Take the toothed ring's outer face as datum. The ring, part of a welding positioner's gear drive, turns inside a 332 mm housing whose rim ends 2 mm short of that face; it has a 226 mm bore and twelve M12 threads on a 262 mm circle. This part joins it to a 500 mm faceplate, 20 mm thick, with a 40 mm bore and eight countersunk M12 x 35 screws on 170 mm. A fixed gearbox flange reaches 23 mm beyond the datum behind the faceplate. Peak torque is 2200 Nm. Grease must stay in, and spatter must stay off a rubber V-ring that sits on a 310 mm seat and wipes the housing's rim. Forty are made a year.

The gearbox flange sets the height: 28 mm holds the faceplate 5 mm clear of it. Everything else is round, so the part is turned from C45 bar, then drilled and tapped.

A 3 mm pilot of 225.92 mm centres it in the ring, and a 39.92 mm spigot centres the faceplate. Twelve M12 heads sink 13 mm deep, below the face that the plate sits on. At peak torque the eight faceplate screws each have to hold 2200 / 0.085 / 8 = 3.2 kN by friction, which a tightened M12 does.

Their threads are blind, 18 mm deep, and the middle is solid, so the part also closes the housing and no grease gets out through those holes.

The V-ring's seat is 6 mm long. Behind it a flange grows to 332 mm, the housing's own diameter, and shades the rubber from spatter.

The model, in build123d:

```python
"""Faceplate adapter. Shuts the housing, and shields the V-ring from spatter."""

import functools
import math
from build123d import *

LEAD_IN = 1                         # chamfer of seats, pilots and shaft ends
PITCH = {4: 0.7, 6: 1, 8: 1.25, 10: 1.5, 12: 1.75, 16: 2}
CLEAR = {4: 4.5, 6: 6.6, 8: 9, 10: 11, 12: 13.5, 16: 17.5}
PLATE_BORE = 40
HUB_PCD = 170
HUB_SCREWS = 8
SPIGOT_D, SPIGOT_H = PLATE_BORE - 0.08, 12
DRUM_D = 332
RACEWAY_D = 222
RACE_GAP = 4
RIM_PCD = 262
RACE_SCREWS = 12
SINK_D, SINK_H = 20, 13             # counterbore for ISO 4762 M12
ADAPTER_H = 28
ADAPTER_PILOT = 3
V_SEAT_D, V_SEAT_H, FLANGE_T, ADAPTER_HUB = 310, 6, 6, 300
ADAPTER_TAP = 18                    # blind, to keep the grease in
HIGH = (Align.CENTER, Align.CENTER, Align.MAX)


def polygon(points, plane=Plane.XY, radii=()):
    """A closed outline; radii lists (corner, radius)."""
    turning = sum(a[0] * b[1] - b[0] * a[1] for a, b in zip(points, [*points[1:], points[0]]))
    with BuildSketch(plane) as sketch:
        Polygon(*(points if turning > 0 else points[::-1]), align=None)
        for corner, radius in radii:
            fillet(sketch.vertices().sort_by_distance(corner)[0], radius)
    return sketch.sketch


def half_section(points, radii=()):
    """Radius and height, to be revolved about Z."""
    return polygon(points, Plane.XZ, radii)


def circle(pcd, count, start=0):
    turns = [math.radians(start + 360 * k / count) for k in range(count)]
    return [(pcd / 2 * math.cos(a), pcd / 2 * math.sin(a)) for a in turns]


def on(points, z):
    return [(x, y, z) for x, y in points]


def drilled(d, depth, z=0):
    """Half section of a blind hole from z downward, with the point of a 140 degree drill."""
    return half_section([(0, z), (d / 2, z), (d / 2, z - depth), (0, z - depth - d / 2 * math.tan(math.radians(20)))])


@functools.cache
def tapped(d, depth):
    """A blind tapped hole from z = 0 downward: the thread, and three pitches of core hole under it."""
    with BuildPart() as hole:
        revolve(drilled(round(d - PITCH[d] + 0.01, 1), depth + 3 * PITCH[d]), Axis.Z)
        Cylinder(d / 2, depth, align=HIGH)
    return hole.part


ADAPTER_OUTLINE = [((RACEWAY_D + RACE_GAP) / 2 - 0.04 - LEAD_IN, -ADAPTER_PILOT), ((RACEWAY_D + RACE_GAP) / 2 - 0.04, LEAD_IN - ADAPTER_PILOT),
                   ((RACEWAY_D + RACE_GAP) / 2 - 0.04, 0), (V_SEAT_D / 2 - LEAD_IN, 0), (V_SEAT_D / 2, LEAD_IN), (V_SEAT_D / 2, V_SEAT_H),
                   (DRUM_D / 2 - LEAD_IN, V_SEAT_H), (DRUM_D / 2, V_SEAT_H + LEAD_IN), (DRUM_D / 2, V_SEAT_H + FLANGE_T - LEAD_IN),
                   (DRUM_D / 2 - LEAD_IN, V_SEAT_H + FLANGE_T), (ADAPTER_HUB / 2, V_SEAT_H + FLANGE_T), (ADAPTER_HUB / 2, ADAPTER_H - LEAD_IN),
                   (ADAPTER_HUB / 2 - LEAD_IN, ADAPTER_H), (SPIGOT_D / 2, ADAPTER_H), (SPIGOT_D / 2, ADAPTER_H + SPIGOT_H - LEAD_IN),
                   (SPIGOT_D / 2 - LEAD_IN, ADAPTER_H + SPIGOT_H)]

with BuildPart() as adapter:
    revolve(half_section([(0, -ADAPTER_PILOT), *ADAPTER_OUTLINE, (0, ADAPTER_H + SPIGOT_H)]), Axis.Z)
    with Locations(*on(circle(RIM_PCD, RACE_SCREWS, 15), ADAPTER_H)):
        CounterBoreHole(CLEAR[12] / 2, SINK_D / 2, SINK_H)
    with Locations(*on(circle(HUB_PCD, HUB_SCREWS), ADAPTER_H)):
        add(tapped(12, ADAPTER_TAP), mode=Mode.SUBTRACT)

result = adapter.part
```
